The first line guide on a telescopic fishing rod holds a hard ring, 23.4 mm outside and 4 mm wide, well away from the rod. It stands on a steel sleeve 21.0 mm across and 13 mm long. From the sleeve's rear edge and axis, the ring's centre is 6.5 mm ahead and 38 mm out, with its axis parallel to the rod. When the rod closes, this frame must stop the sleeve with its rear edge level with the front of a rounded steel lip, 24.6 mm outside with a 21.2 mm hole. The next guide then sits 13 mm ahead. The line pulls the ring outward with 30 N and drags it forward with 6 N. It is used in rain, and 50,000 are needed each year.

The frame must be stiff along the rod yet flat enough to stack. I stamp it from 1.2 mm stainless strip, quarter-hard 304, in a progressive die.

The ring sits in an eye of 23.5 mm bore, which leaves 0.1 mm for glue. A drawn collar makes the eye 3 mm deep, so thin strip still holds a 4 mm ring squarely.

Two arms, 2.5 mm wide, run down to separate feet at 35 degrees either side. They seat on the round sleeve as a V, and being narrow they leave gaps under 0.1 mm for welding. Dragged by 6 N at the ring's outer side, a lever of 36 mm, the two arms see 6 × 36 / 1.2 mm³ = 180 MPa, against 515 MPa. Laser welding keeps that temper.

The feet bend back with a 1.2 mm inside radius and end level with the sleeve's rear edge. They reach from 10.5 to 11.7 mm off the axis, past the edge of the lip's hole, and so stop the closing rod.

The model, in FreeCAD:

```python
"""Guide frame 25."""

import math

import FreeCAD as App
import Part
from FreeCAD import Vector

GLUE, FINE_GLUE = 0.25, 0.1  # room for glue, on the diameter; the fine one at the rings and the tip
WALL = {1: 1.4, 2: 1.2, 3: 1.2, 4: 1.25, 5: 1.2, 6: 1.2}
TAPER = 0.0014  # on the diameter, from a section's joint to its mouth
MOUTH_PLY = 0.1  # an extra turn of cloth inside each mouth forms the seat, with the taper of its land
WEDGE = 0.005  # land and seat are so tight, on the diameter, at the end of the stroke
BUTT_MOUTH_D, TIP_D = 23.2, 2.6
STROKE = {2: 478, 3: 540, 4: 520, 5: 480, 6: 410, 7: 326}  # 846 closed, 3600 open
SLEEVE_L = {1: 13, 2: 13, 3: 13, 4: 9, 5: 9, 6: 11, 7: 10}
SLEEVE_T = {1: 0.6, 2: 0.6, 3: 0.6, 4: 0.5, 5: 0.5, 6: 0.5, 7: 0.3}
CORNER = 2  # inside radius of a drawn cup, in thicknesses
GUIDE_SIZE = {2: 25, 3: 20, 4: 16, 5: 12, 6: 10, 7: 8}
EYE_D = {n: size - 1.5 for n, size in GUIDE_SIZE.items()}  # standard guide rings: size 20 sits in a bore of 18.5
EYE_X = {2: 38, 3: 29, 4: 23, 5: 17.5, 6: 14.5}
FRAME_T = {2: 1.2, 3: 1.2, 4: 1.0, 5: 1.0, 6: 1.0, 7: 1.0}
FRAME_Z = {2: 5, 3: 5, 4: 4, 5: 3.5, 6: 3}
FOOT_ANGLE = {2: 35, 3: 35, 4: 40, 5: 45, 6: 55}  # two narrow feet seat on the sleeve as a V, with gaps under 0.1
ARM_W = {2: 2.5, 3: 2, 4: 1.8, 5: 1.6, 6: 1.5}
EYE_RIM, EYE_COLLAR, FOOT_BEND = 1.3, 1.5, 1  # the eye's rim, its drawn collar and the feet's radius, in thicknesses
BRACE_D = 1
BRACE_Z = 9
SETBACK = {n: (CORNER + 1) * t for n, t in SLEEVE_T.items()} | {7: 0}
STACKED = SLEEVE_L | {7: SLEEVE_L[7] - BRACE_Z + BRACE_D / 2}  # closed, the tip's barrel sinks in as far as its brace
MOUTH_D, MOUTH_BORE = {1: BUTT_MOUTH_D}, {}
for n in STROKE:
    reach = STROKE[n] + STACKED[n] + SETBACK[n - 1] - SETBACK[n]
    MOUTH_BORE[n - 1] = MOUTH_D[n - 1] - 2 * (WALL[n - 1] + MOUTH_PLY)
    MOUTH_D[n] = MOUTH_BORE[n - 1] + WEDGE - TAPER * reach
SLEEVE_BORE = {n: round(MOUTH_D[n] + GLUE, 1) for n in MOUTH_BORE} | {7: TIP_D + FINE_GLUE}
SLEEVE_R = {n: SLEEVE_BORE[n] / 2 + SLEEVE_T[n] for n in SLEEVE_T}
HEEL_R = {n: SLEEVE_R[n] + (FOOT_BEND + 1) * FRAME_T[n] for n in EYE_X}  # where an arm bends into its foot
EYE_R = {n: EYE_D[n] / 2 + EYE_RIM * FRAME_T[n] for n in EYE_D}


def frame_plate(n):
    """The eye and its two arms, down to their heels, about the eye's centre."""
    w, t, angle = ARM_W[n], FRAME_T[n], math.radians(FOOT_ANGLE[n])
    axis, out = Vector(-EYE_X[n], 0, 0), Vector(math.cos(angle), math.sin(angle), 0)
    heel = axis + out * HEEL_R[n]
    bend = axis + out * (HEEL_R[n] + 0.6 * w)
    end = Vector(0, EYE_R[n] - w / 2, 0)
    along = (end - bend).normalize()

    # half the arm's width, square to each leg and along the mitre between them
    up = Vector(0, 0, 1)
    heel_side = up.cross(out) * (w / 2)
    end_side = up.cross(along) * (w / 2)
    mitre = (heel_side + end_side) * (1 / (1 + out.dot(along)))
    inner, outer = bend - mitre, bend + mitre

    outline = Part.makePolygon(
        [heel - heel_side, inner, end - end_side, end + end_side, outer, heel + heel_side, heel - heel_side]
    )
    arm = Part.Face(outline).extrude(Vector(0, 0, t))
    for corner, radius in ((inner, 0.5 * w), (outer, 1.5 * w)):
        middle = corner + Vector(0, 0, t / 2)
        edge = min(arm.Edges, key=lambda e: e.CenterOfMass.distanceToPoint(middle))
        arm = arm.makeFillet(radius, [edge])

    disc = Part.makeCylinder(EYE_R[n], t)
    return disc.fuse(arm).fuse(arm.mirror(Vector(0, 0, 0), Vector(0, 1, 0)))


def eye(n, plate):
    """A plate with the collar that holds the ring."""
    t = FRAME_T[n]
    height = (1 + EYE_COLLAR) * t
    collar = Part.makeCylinder((EYE_D[n] + t) / 2, height)
    return plate.fuse(collar).cut(Part.makeCylinder(EYE_D[n] / 2, height))


def frame_foot(n):
    """It runs back to the sleeve's rear edge, and meets the lip of the sleeve behind when the rod is closed."""
    w, t = ARM_W[n], FRAME_T[n]
    lap = FRAME_Z[n] - FOOT_BEND * t
    y = -w / 2
    centre = Vector(HEEL_R[n], y, lap)
    halfway = Vector(-math.sqrt(0.5), 0, math.sqrt(0.5))

    back_end = Vector(SLEEVE_R[n], y, 0)
    back_lap = Vector(SLEEVE_R[n], y, lap)
    heel_top = Vector(HEEL_R[n], y, FRAME_Z[n] + t)
    heel_bottom = Vector(HEEL_R[n], y, FRAME_Z[n])
    front_lap = Vector(SLEEVE_R[n] + t, y, lap)
    front_end = Vector(SLEEVE_R[n] + t, y, 0)

    outline = Part.Wire(
        [
            Part.LineSegment(back_end, back_lap).toShape(),
            Part.Arc(back_lap, centre + halfway * ((FOOT_BEND + 1) * t), heel_top).toShape(),
            Part.LineSegment(heel_top, heel_bottom).toShape(),
            Part.Arc(heel_bottom, centre + halfway * (FOOT_BEND * t), front_lap).toShape(),
            Part.LineSegment(front_lap, front_end).toShape(),
            Part.LineSegment(front_end, back_end).toShape(),
        ]
    )
    return Part.Face(outline).extrude(Vector(0, w, 0))


n = 2

frame = eye(n, frame_plate(n)).translated(Vector(EYE_X[n], 0, FRAME_Z[n]))
for angle in (FOOT_ANGLE[n], -FOOT_ANGLE[n]):
    frame = frame.fuse(frame_foot(n).rotated(Vector(0, 0, 0), Vector(0, 0, 1), angle))

result = frame.removeSplitter()
Part.show(result)
```
